- Steadies a glass extractor standing on a flask, and holds it raised while the flask is changed. 1,800 a year.
- Datum, mm: glass axis; x right, y back, z from the bench.
- Glass seated: chamber 44 across; stem 26 with a 29.2 cone; bypass 14 across at y 46, its lower knee at z 304, its top arm from z 469; siphon legs 6 across at x ±9, y 31, up to z 445; a tap on a 7 mm tube in front.
- The glass lifts 56, turns 25° anticlockwise and settles at 50. It also lifts right out.
- Then its knee lies on a rubber pad, 17 × 14, centred at x −18, y 38, whose support has its top at z 351.5. Load 36 N, at worst on the pad's front edge.
- A stop pad, 20 across and 4 high, lies under the seated knee.
- Two M5 posts end at y 64, x 0, z 332 and 402.

One piece of 2.5 mm S355 steel, laser cut, bent to a C and powder coated, does both jobs. The upper arm lies at z 460.5 to 463, between the siphon's top and the bypass's top arm. Its 48 mm hole leaves 2 mm round the chamber. A 22 mm mouth in front lets the tap's tube pass when the glass is lifted out.

The notch behind the hole gives room for the turn. At about 27° its edge meets the stout bypass, while the thin siphon is still clear.

A tab, 9 mm wide, is cut from the back and bent forward to carry the pad. With 36 N at the pad's front edge it sees 36 × 32 / 9.4 = 123 MPa, about a third of the steel's yield. The window leaves 4 mm beside the tab, so it bends without tearing.

The lower arm has a 46 mm hole, which passes the ground cone, and room behind it for the stop pad. Upright slots let the height be set.

The model, in CadQuery:

```python
"""Holder. Here z = 0 is its underside, 295 above the bench; x and y run from the glass axis."""

import cadquery as cq

HOLDER_W, HOLDER_T, HOLDER_Z, HOLDER_H, HOLDER_BACK, HOLDER_FRONT = 70, 2.5, 295, 168, 64, -31
HOLDER_HOLES, HOLDER_MOUTH, HOLDER_SLOTS = (46, 48), 22, ((304, 344), (366, 446))
NOTCH_BYPASS, NOTCH_SIPHON, NOTCH_REST = 10.5, 20, 28  # a twist is stopped at the stout bypass, never at the siphon
REST_X, REST_Y, REST_Z, REST_PAD, REST_WALL = -18, 38, 351.5, (17, 14), 2
TAB_W, TAB_RELIEF, TAB_END = 9, 4, REST_Y - REST_PAD[1] / 2 + REST_WALL
BYPASS_Y = 46
SIPHON_Y = 31

t, w, front, back, tab = HOLDER_T, HOLDER_W / 2, HOLDER_FRONT, HOLDER_BACK, REST_Z - HOLDER_Z
root = tab - 3 * t

# bent sheet, open to the front
part = (
    cq.Workplane("YZ")
    .moveTo(front, 0)
    .lineTo(back - 2 * t, 0)
    .tangentArcPoint((back, 2 * t), relative=False)
    .lineTo(back, HOLDER_H - 2 * t)
    .tangentArcPoint((back - 2 * t, HOLDER_H), relative=False)
    .lineTo(front, HOLDER_H)
    .lineTo(front, HOLDER_H - t)
    .lineTo(back - 2 * t, HOLDER_H - t)
    .tangentArcPoint((back - t, HOLDER_H - 2 * t), relative=False)
    .lineTo(back - t, 2 * t)
    .tangentArcPoint((back - 2 * t, t), relative=False)
    .lineTo(front, t)
    .close()
    .extrude(w, both=True)
    .edges("|Z and <Y")
    .chamfer(13)
)

# bottom hole
part = part.cut(cq.Workplane("XY").circle(HOLDER_HOLES[0] / 2).extrude(t))

# top hole, mouth and notch
top = cq.Workplane("XY", origin=(0, 0, HOLDER_H))
notch = (
    top.polyline([
        (NOTCH_SIPHON, 0), (NOTCH_SIPHON, SIPHON_Y + 7), (NOTCH_BYPASS, SIPHON_Y + 11), (NOTCH_BYPASS, back),
        (-NOTCH_BYPASS, back), (-NOTCH_BYPASS, BYPASS_Y + 10), (-NOTCH_REST, BYPASS_Y + 4), (-NOTCH_REST, 15), (0, 0),
    ])
    .close()
    .extrude(-3 * t)
)
for x, y, radius in (
    (NOTCH_SIPHON, SIPHON_Y + 7, 4),
    (NOTCH_BYPASS, SIPHON_Y + 11, 3),
    (-NOTCH_BYPASS, BYPASS_Y + 10, 2),
    (-NOTCH_REST, BYPASS_Y + 4, 6),
    (-NOTCH_REST, 15, 4),
):
    notch = notch.edges(cq.selectors.NearestToPointSelector((x, y, HOLDER_H - 1.5 * t))).fillet(radius)
part = (
    part.cut(top.circle(HOLDER_HOLES[1] / 2).extrude(-3 * t))
    .cut(top.center(0, front / 2).rect(HOLDER_MOUTH, -front).extrude(-3 * t))
    .cut(notch)
)

# slots and tab window in the back
wall = cq.Workplane("XZ", origin=(0, back, 0))
for low, high in HOLDER_SLOTS:
    part = part.cut(wall.center(0, (low + high) / 2 - HOLDER_Z).slot2D(high - low, 5.5, 90).extrude(t))
window = back - TAB_END + 2 * TAB_RELIEF
part = part.cut(wall.center(REST_X, root + window / 2).rect(TAB_W + 2 * TAB_RELIEF, window).extrude(t))

# tab bent forward out of the back
rest = (
    cq.Workplane("YZ", origin=(REST_X, 0, 0))
    .moveTo(back, root)
    .lineTo(back, tab - 2 * t)
    .tangentArcPoint((back - 2 * t, tab), relative=False)
    .lineTo(TAB_END, tab)
    .lineTo(TAB_END, tab - t)
    .lineTo(back - 2 * t, tab - t)
    .tangentArcPoint((back - t, tab - 2 * t), relative=False)
    .lineTo(back - t, root)
    .close()
    .extrude(TAB_W / 2, both=True)
)

result = part.union(rest)
```
